A compass needle turns on the point of a bought carbide pivot, 2 mm across and 14 mm long, which this part must hold upright with the point 10.5 mm above the top face of a clinometer arm. The same part clamps that arm onto a hollow post, threaded M5 x 0.5 right through, whose top is 0.2 mm and whose lower end 6.3 mm below the arm's face; the arm's hole is 9.1 mm long and 7.1 mm wide. Rain can reach the post's lower end, nothing magnetic is allowed, and a lever that sinks round the pivot leaves 1.5 mm of height above the arm. Make 1,500 a year.

It is a small hollow screw, turned from 10 mm hexagonal brass bar. Brass is non-magnetic, and the bar's own flats serve the spanner, so no milling is needed.

The head is 1.5 mm high, all that the sinking lever leaves. At 10 mm across flats it covers the arm's 9.1 mm hole, and below it a relief 0.9 mm long lets it pull down on the arm without meeting the end of the thread.

The bore for the pivot is blind. Its floor lies 3.5 mm below the arm's face, so the 14 mm pivot stands exactly 10.5 mm proud with no setting by hand. The 2.7 mm of solid brass under the floor also closes the post against water, with sealant on the thread. The bore is 2.02 mm across and 5 mm deep, two and a half diameters. That holds the pivot upright while its adhesive sets, and nothing has to press on the point.

The part in OpenSCAD (millimetres):

```openscad
// Pivot adapter, upright on the z axis; the top face of the clinometer arm lies at z = 6.5.

$fn = 96;

BOSS_Z = 5;
ARM_T = 1.5;
ADAPTER_HEX = 10;
ADAPTER_Z = [0.3, 8];
RELIEF = 0.9;
PIVOT_D = 2;
PIVOT_Z = [3, 17];

THREAD_R = 2.5;
RELIEF_R = 2.15;
CHAMFER = 0.35;
eps = 0.01;

seat = BOSS_Z + ARM_T;
z0 = ADAPTER_Z[0];
z1 = ADAPTER_Z[1];

module shank() {
    rotate_extrude()
        polygon([
            [0, z0],
            [THREAD_R - CHAMFER, z0],
            [THREAD_R, z0 + CHAMFER],
            [THREAD_R, seat - RELIEF],  // M5 x 0.5
            [RELIEF_R, seat - RELIEF],
            [RELIEF_R, seat + eps],
            [0, seat + eps]
        ]);
}

module head() {
    translate([0, 0, seat])
        cylinder(d = ADAPTER_HEX / cos(30), h = z1 - seat, $fn = 6);
}

module adapter() {
    difference() {
        union() {
            shank();
            head();
        }
        // blind: its floor sets the pivot's height
        translate([0, 0, PIVOT_Z[0]])
            cylinder(d = PIVOT_D + 0.02, h = z1 - PIVOT_Z[0] + eps);
    }
}

adapter();
```
